- Job: grip one blade of a size 1 fuse link and pass 250 A to a copper strap. The fuse is also the switch's moving contact, so the blade comes and goes at every operation.
- Datum: the strap's top, z = 0, and the blade's middle plane.
- Blade: 6 mm thick, 20 mm high, lower edge at z = 19 when home; it enters from above.
- Strap: 25 mm wide; 23.7 mm of its length is free before a screw's head.
- A steel leaf spring presses on each side from outside, between z = 25 and 32. Together with it, the contact must squeeze the blade with 100 N a side.
- The fuse beside it sheds 23 W; air in the box is near 60 °C.
- Six per switch, 12,000 a year.

The contact must carry current, flex, and keep its grip when warm. Soft copper would slacken, so I use hardened CuCr1Zr, stamped from 20 x 2 mm strip and silvered. The steel spring outside supplies most of the force.

It is a lyre with two legs. They share the current: 250 / (2 x 20 x 2) = 3.1 A/mm².

From z = 19 to 34 the legs run straight along the blade. Above, they flare to a mouth nearly 11 mm wide, which catches the 6 mm blade. Empty, the jaw closes to 4.6 mm, so it grips from the start.

Below the blade the legs spread to 20 mm over their outsides. With 4 mm outer radii that leaves a flat foot 12 mm wide to silver-braze to the strap. Legs running straight down would be 10 mm over all and leave only 2 mm flat.

The braze flows above 600 °C, and hardened CuCr1Zr softens from about 500 °C. So the joint is heated from the strap's side, with the legs held in a chill; legs that went soft would lose their grip.

The jaw is 20 mm long, within the 23.7 mm free on the strap.

The model, in CadQuery:

```python
"""Fuse jaw. Lyre contact for a size 1 blade, drawn spread by it; its whole foot is silver-brazed to the strap.

The strap's top is at z = -38 here, so the brief's heights are 38 more than the program's.
x = 0 is the blade's middle plane; the middle of the jaw's length is at y = 59.5.
"""

import cadquery as cq

BLADE_T, BLADE_H = 6, 20
FUSE_Z = -19
JAW_GAP, JAW_W, JAW_T = 99, 20, 2
JAW_BELLY, JAW_WAIST, JAW_FLARE = 9, 8, (2.3, 5)
JAW_Y = (JAW_GAP + JAW_W) / 2
STRAP_TOP = -38


def both_sides(points):
    """A half outline and its mirror image."""
    return [*points, *[(-u, v) for u, v in reversed(points)]]


def strip(points, middle, width, thick):
    """Bent sheet: the middle of its thickness runs through the points."""
    ends = [cq.Vector(*p) for p in points]
    ways = [(b - a).normalized() for a, b in zip(ends, ends[1:])]
    sides = {1: [], -1: []}
    bends = {thick: [], 2 * thick: []}  # corners by radius: inside and outside of each bend
    for point, a, b in zip(ends, [ways[0], *ways], [*ways, ways[-1]]):
        mitre = cq.Vector(-a.y - b.y, a.x + b.x) * (thick / 2 / (1 + a.dot(b)))
        turn = a.cross(b).z
        for side, edge in sides.items():
            at = point + mitre * side
            edge.append((at.x, at.y))
            if abs(turn) > 1e-9:
                bends[thick if turn * side > 0 else 2 * thick].append((at.x, at.y))

    body = (
        cq.Workplane("XZ", origin=(0, middle, 0))
        .polyline([*sides[-1], *reversed(sides[1])])
        .close()
        .extrude(width / 2, both=True)
    )
    for radius, corners in bends.items():
        edges = [
            body.edges("|Y").edges(cq.selectors.NearestToPointSelector((x, middle, z))).val()
            for x, z in corners
        ]
        body = body.newObject(edges).fillet(radius)
    return body


grip, foot, top = (BLADE_T + JAW_T) / 2, STRAP_TOP + JAW_T / 2, FUSE_Z + BLADE_H
leg = [
    (grip + JAW_FLARE[0], top),
    (grip, top - JAW_FLARE[1]),
    (grip, FUSE_Z),
    (JAW_BELLY, FUSE_Z - JAW_WAIST),
    (JAW_BELLY, foot),
]

result = strip(both_sides(leg), JAW_Y, JAW_W, JAW_T)
```
